- Foot under a gripper's fingertip. It seats the screw that holds the tip on, and shields the screw's head when the tip touches a pallet.
- Datum: the screw's axis, at the tip's flat underside.
- Screw: M8 cap head, 13 mm across and 8 mm high, put in from below with a hex key.
- A held jar's wall can come within 14 mm of the axis, on one side.
- Light knocks on wood; dry hall.
- One on each of six fingers: 360 a year.

The jar's wall sets the diameter. At 22 mm the stub reaches 11 mm from the screw's axis and leaves about 3 mm. Being round, it can be fitted at any angle.

The screw's head sets the height. A counterbore of 15 mm, 8.5 mm deep, hides the head by 0.5 mm, so the pallet meets the stub and never the screw. Under the head 3.5 mm of metal remain round a 9 mm hole. That makes 12 mm in all.

It is a plain turned part: 6061-T6 bar, drilled, counterbored, parted off and faced on its back. Steel would stand knocks better, but they are light here and the mass would hang at the very end of a finger. The lower edge has a 2 mm chamfer, so that it slides off the edge of a board and keeps further from the jar at its foot.

The part in CadQuery (millimetres):

```python
"""Tip stub, drawn upside down: z = 0 lies against the tip's underside, and z runs down from there to the pallet."""

import cadquery as cq

CLEAR = {3: 3.4, 4: 4.5, 5: 5.5, 6: 6.6, 8: 9}
CAP_SINK, SINK_DEPTH = {6: 11, 8: 15}, {6: 6.5, 8: 8.5}
LEAD_IN = 0.5
STUB_D = 22
STUB_H = 12
STUB_EDGE = 2

d = STUB_D
height = STUB_H
m = 8
edge = STUB_EDGE

disc = (
    cq.Workplane("XY")
    .circle(d / 2)
    .extrude(height)
    .edges("<Z")
    .chamfer(LEAD_IN)
    .edges(">Z")
    .chamfer(edge)
    .faces(">Z")
    .workplane(origin=(0, 0, height))
    .cboreHole(CLEAR[m], CAP_SINK[m], SINK_DEPTH[m])
)

result = disc
```
